Two belt drives in a robot's forearm end in identical inputs, and each needs a 36-tooth pulley for a belt of 3 mm pitch and 6 mm width that carries up to 0.65 Nm at 7,500 rpm. The input is a disc of 27 mm diameter with four M3 threads on a 20.5 mm circle; measured from its end face, the belt's centre lies 2.3 mm out and the inside of a cover 7.9 mm out; round the disc, a fixed face lies 1.5 mm behind. The belt is already on the motor's flanged pulley and slides on from the free end; the space is dry, and 4,000 pulleys are needed a year.

There are 7.9 mm between the input and the cover, and the screw heads have to fit in as well. The pulley ends 5.6 mm out, 2.3 mm short of the cover. Its web is only 2.5 mm thick, so the 3 mm heads of the M3 screws finish 0.1 mm below the rim.

Those heads also set the hollow round them: they reach 13 mm from the axis, and the hollow has a radius of 13.35 mm. That leaves 2.2 mm of metal under the tooth roots.

A recess 1 mm deep fits over the 27 mm disc and centres the pulley, which matters at 7,500 rpm. Its rim stays 0.5 mm clear of the fixed face behind. The teeth are 6.6 mm long for the 6 mm belt, with no flange in the belt's way. A 14 mm bore lightens the middle. The part is turned from 6061 bar, drilled, milled for its teeth and anodised.

The part in build123d (millimetres):

```python
"""Wrist pulley."""

import math
from functools import cache
from types import SimpleNamespace as Sizes
from build123d import *

CLEARANCE = {2.5: 2.9, 3: 3.4, 4: 4.5, 5: 5.5, 6: 6.6, 8: 9}
BREAK = 0.3  # chamfer on turned edges


def gear_unit(n=12, out_n=8, **sizes):
    """Screws are evenly spaced, with a dowel between two of them at 0 degrees, unless their angles are given."""
    usual = dict(cup="long", proud=2, plate=9, cover=5, rear=sizes["body"], hub=sizes["in_d"], pin=0, out_pin=(sizes["out_pcd"] / 2, 0),
                 angles=[(k + 0.5) * 360 / n for k in range(n)], out_angles=[(k + 0.5) * 360 / out_n for k in range(out_n)])
    return Sizes(**usual | sizes)


J1_GEAR = gear_unit(size=20, tilt=187, od=90, flange=18, pcd=82, body=70, out=15, back=21, end=24, out_d=58, out_pcd=42, out_n=12, out_m=4, bore=25, in_d=38, in_pcd=31.5, ring=None)  # its rollers run on a 70 circle in the flange
J2_GEAR = gear_unit(size=25, tilt=156, od=93, flange=6, pcd=86.5, body=80, out=34, back=8.5, end=11, out_d=64, out_pcd=42, out_n=12, out_m=4, bore=21, in_d=34, in_pcd=27.5, ring=(2, 3.4))
J3_GEAR = gear_unit(size=20, tilt=91, od=82, flange=5, pcd=76, body=70, out=23.5, plate=8, cover=3.5, back=9.5, end=11, out_d=58, out_pcd=42, out_n=12, out_m=4, bore=21, in_d=34, in_pcd=27.5, ring=(2, 3.4))
J4_GEAR = gear_unit(size=17, cup="short", tilt=64, od=74, flange=6, pcd=67.5, n=8, body=60, out=15, plate=7, back=16, end=19, out_d=48, out_pcd=30, out_m=3, bore=19, in_d=31, in_pcd=25, ring=(2, -9.4))
J5_GEAR = gear_unit(size=14, tilt=41, od=54, flange=4, pcd=61, angles=(52, 128, 232, 308), body=52, out=21, plate=5.5, cover=2.5, back=4, end=5.5,
                    out_d=40, out_pcd=25, out_angles=range(-120, 121, 40), out_pin=(12.5, 145), out_m=3, bore=0, in_d=27, hub=15, in_pcd=20.5, ring=(1, 2.5))  # its screws stand on ears, clear of the belt
J6_GEAR = gear_unit(size=14, tilt=41, od=65.5, flange=4, pcd=60, angles=range(0, 360, 60), pin=30, body=42, rear=50, out=11, proud=3, plate=6.5, cover=2, back=14.3, end=16,
                    out_d=34, out_pcd=28, out_angles=(-105, -75, -15, 15, 75, 105), out_pin=(12.5, 157.5), out_m=3, bore=7, in_d=11, in_pcd=0, ring=None)  # its flange is clamped between neck and wrist end
INPUT_SCREWS = 4
INPUT_PILOT = 1
UNIT = {"J1": J1_GEAR, "J2": J2_GEAR, "J3": J3_GEAR, "J4": J4_GEAR, "J5": J5_GEAR, "J6": J6_GEAR}
FRAME_60 = Sizes(side=60, corner=7, flange=5, pcd=70, screws=(45, 135, 225, 315), m=4, pilot=50, brake=26, shaft=14, shoulder=3, tip=16, key=5, key_out=2, end_m=5,
                 plate=4, ears=(12, 74), ear_m=4, pitch=5, belt=9, belt_z=15, teeth=30, face=10, rim=53, rim_t=1, hub=24, cap=22, web=5, socket=(24.5, 5))
FRAME_40 = Sizes(side=40, corner=3, flange=5, pcd=46, screws=(135, 315), m=3, pilot=30, brake=18, shaft=8, shoulder=3, tip=8.5, key=3, key_out=1.2, end_m=3,
                 plate=3, ears=(22, 52), ear_m=3, pitch=3, belt=6, belt_z=7.8, teeth=28, face=6.6, rim=30, rim_t=0.8, hub=14, cap=14, web=2.5, socket=(21, -6))
J5_FRAME = Sizes(**vars(FRAME_40) | dict(teeth=42, rim=43))  # its larger pulley steps up to the 80 to 1 set
MOTOR = {400: Sizes(frame=FRAME_60, stator=60), 200: Sizes(frame=FRAME_60, stator=44), 100: Sizes(frame=FRAME_40, stator=36)}  # by watts
WATTS = {"J1": 400, "J2": 400, "J3": 200, "J4": 100, "J5": 100, "J6": 100}
J1_PULLEY = Sizes(hub=44, longer=4.5, web=7)
BELT_FORM = {5: Sizes(land=0.57, back=1.17, groove=3.2, depth=2.2, tooth=2.06), 3: Sizes(land=0.38, back=0.8, groove=1.9, depth=1.28, tooth=1.15)}  # HTD 5M and 3M
DRIVEN_TEETH = {"J1": 47, "J2": 47, "J3": 45, "J4": 39, "J5": 36, "J6": 36}
FRAME = {joint: MOTOR[watts].frame for joint, watts in WATTS.items()} | {"J5": J5_FRAME}


def pitch_radius(teeth, pitch):
    return teeth * pitch / (2 * math.pi)


def polar(radius, angle):
    return radius * math.cos(math.radians(angle)), radius * math.sin(math.radians(angle))


def bolt_circle(pcd, count, start=0):
    return [polar(pcd / 2, start + 360 * k / count) for k in range(count)]


def level(z):
    return Plane.XY.offset(z)


def chamfered(points):
    """A closed chain of (radius, z) corners; a third number is a corner's chamfer."""
    points, chain = list(dict.fromkeys(points)), []
    for before, (r, z, *size), after in zip(points[-1:] + points, points, points[1:] + points[:1]):
        corner = Vector(r, z)
        chain += [tuple(corner + (Vector(other[:2]) - corner).normalized() * size[0])[:2] for other in (before, after)] if size else [(r, z)]
    return chain


def half_section(points):
    """The face that is revolved about z."""
    return Face(Wire.make_polygon([(r, 0, z) for r, z in chamfered(points)]))


class Turned(BasePartObject):
    """A half section, revolved about z."""

    def __init__(self, points, mode=Mode.ADD):
        super().__init__(Solid.revolve(half_section(points), 360, Axis.Z), mode=mode)


class Drilled(BasePartObject):
    """A plain hole or a through thread, from the plane down."""

    def __init__(self, d, depth):
        super().__init__(Solid.make_cylinder(d / 2, depth + 0.01, level(-depth)), mode=Mode.SUBTRACT)


def input_screws(unit):
    return bolt_circle(unit.in_pcd, INPUT_SCREWS, 45)


def tip_radius(teeth, pitch):
    return pitch_radius(teeth, pitch) - BELT_FORM[pitch].land


def grooves(teeth, pitch, low, high):
    """The HTD grooves of a pulley, one of them on -x."""
    form = BELT_FORM[pitch]
    with BuildPart() as cutters:
        with BuildSketch(level(low)):
            with PolarLocations(tip_radius(teeth, pitch) - form.depth + form.groove, teeth, 180):
                SlotOverall(2 * form.groove, form.groove)
        extrude(amount=high - low)
    return cutters.part


def pulley_web(joint):
    return J1_PULLEY.web if joint == "J1" else FRAME[joint].web


def pulley_bore(joint):
    return UNIT[joint].bore or UNIT[joint].in_pcd - 6.5


def driven_span(joint):
    low = (J1_PULLEY.longer if joint == "J1" else 0) - INPUT_PILOT
    return low, low + FRAME[joint].face


def input_pulley_section(joint):
    """z = 0 on the end of the reducer's input, on which it is piloted."""
    unit, frame, (low, high) = UNIT[joint], FRAME[joint], driven_span(joint)
    tip = tip_radius(DRIVEN_TEETH[joint], frame.pitch)
    dish = max(round(tip - BELT_FORM[frame.pitch].depth - 3.5), unit.in_pcd / 2 + 3.1)
    hub = [(J1_PULLEY.hub / 2, -INPUT_PILOT, BREAK), (J1_PULLEY.hub / 2, low)] if joint == "J1" else []
    return [(pulley_bore(joint) / 2, pulley_web(joint), BREAK), (pulley_bore(joint) / 2, 0), (unit.in_d / 2, 0), (unit.in_d / 2, -INPUT_PILOT, BREAK), *hub, (tip, low), (tip, high), (dish, high, BREAK), (dish, pulley_web(joint))]


def input_pulley(joint):
    with BuildPart() as pulley:
        Turned(input_pulley_section(joint))
        add(grooves(DRIVEN_TEETH[joint], FRAME[joint].pitch, *driven_span(joint)), mode=Mode.SUBTRACT)
        with Locations(level(pulley_web(joint))), Locations(*input_screws(UNIT[joint])):
            Drilled(CLEARANCE[3], pulley_web(joint))
    return pulley.part


@cache
def make_wrist_pulley():
    """For J5 and J6."""
    return input_pulley("J5")


result = make_wrist_pulley()
```
